Carries the left nozzle's motor up and down a short rail in a placing head.

Datum: centre of the rail carriage's front face; x forward, y outward, z up.
- The carriage has M3 threads at y ±7.5, z ±5.
- The motor is 28 mm square, with its axis upright at x = 25, y = 3 and its face looking down at z = -11.5. Pilot 22 mm; M2.5 threads 4 mm deep on a 23 mm square.
- A roller 5 mm wide pushes down at z = 15, between x = 0 and 5. It rolls from y = 12 in to y = 1.3 over the 20 mm stroke, with up to 30 N.
- The roller's arm swings between x = 5.5 and 9.5.
- A lift spring hooks on a 3 mm pin that points backward at y = 14.5, z = -7.5.
- Below the motor a hub turns, its top at z = -17.5.
- Room: y from -12 to 21.
- Keep it light. 300 a year.

One face has to lie on the carriage and another has to carry the motor exactly square to it, so I mill an angle from solid 6061 instead of joining two plates.

The upright is 5 mm thick, as wide as the roller, which runs straight on its top edge. The part is 30 mm wide, so the roller stays on that edge over its whole path. The motor stands 6 mm in front of the upright, and the roller's arm swings through that gap.

The foot is 4.5 mm thick. An M2.5 x 8 screw from below then enters the motor by 3.5 mm of its 4 mm thread, and 1.5 mm remains above the turning hub. Strength is no issue: 30 N on the nozzle axis, 20 mm in front of the upright, gives about 6 MPa at the foot's root.

A 22.1 mm bore centres the motor, and the spring's pin is pressed into a 2.98 mm hole. The slide weighs about 20 g and is anodised.

CAD program (FreeCAD, mm):

```python
"""Left slide. The datum, the centre of the carriage's front face, lies at x = 16, y = -12, z = 39.5 here, and outward is -y."""

import FreeCAD as App
import Part
from FreeCAD import Vector

UP = Vector(0, 0, 1)
FRONT = Vector(1, 0, 0)
SIDES = (-1, 1)
CLEAR = {2: 2.4, 2.5: 2.9, 3: 3.4, 4: 4.5, 5: 5.5, 8: 8.4, 10: 10.5}  # ISO 273
MGN9C = (9, 6.5, 20, 3.5, 20, 29, 10, 2, (10, 15), 3)
NEMA11 = (28, 32, 23, 22, 5, 16)
PLATE_T = 6
Z_RAIL_Y = 12
Z_BLOCK_Z = 39.5
ROCKER_Z = 61
SLIDE_X, SLIDE_BACK, SLIDE_FOOT, SLIDE_Y, SLIDE_Z = PLATE_T + MGN9C[6], 5, 4.5, (0.5, 30.5), (23.5, ROCKER_Z - 6.5)
SPRING_Y = 26.5
SPRING_Z = (32, 100)
PIN_HOLE = 2.98
NOZZLE_X = 41
NOZZLE_Y = 15


def square(a, b=None):
    """The corners of a hole pattern."""
    return [(i * a / 2, j * (b or a) / 2) for i in SIDES for j in SIDES]


def bore(d, depth, places, way=UP):
    """Holes that go down from the places."""
    return [Part.makeCylinder(d / 2, depth, Vector(*p), -way) for p in places]


PILOT_BORE = 22.1  # for the pilots of NEMA 17 and NEMA 11
side = -1

(y0, y1), (low, high), front = sorted(side * y for y in SLIDE_Y), SLIDE_Z, SLIDE_X + SLIDE_BACK
toe, sole = NOZZLE_X + NEMA11[0] / 2 + 1, low + SLIDE_FOOT
corners = [(SLIDE_X, low), (toe, low), (toe, sole), (front, sole), (front, high), (SLIDE_X, high)]
profile = Part.makePolygon([Vector(x, y0, z) for x, z in corners + corners[:1]])
angle = Part.Face(profile).extrude(Vector(0, y1 - y0, 0))

holes = bore(PILOT_BORE, SLIDE_FOOT, [(NOZZLE_X, side * NOZZLE_Y, sole)])
holes += bore(CLEAR[2.5], SLIDE_FOOT, [(NOZZLE_X + x, side * NOZZLE_Y + y, sole) for x, y in square(NEMA11[2])])
holes += bore(CLEAR[3], SLIDE_BACK, [(front, side * Z_RAIL_Y + y, Z_BLOCK_Z + z) for z, y in square(*MGN9C[8])], FRONT)
holes += bore(PIN_HOLE, SLIDE_BACK, [(front, side * SPRING_Y, SPRING_Z[0])], FRONT)

result = angle.cut(holes)
Part.show(result)
```
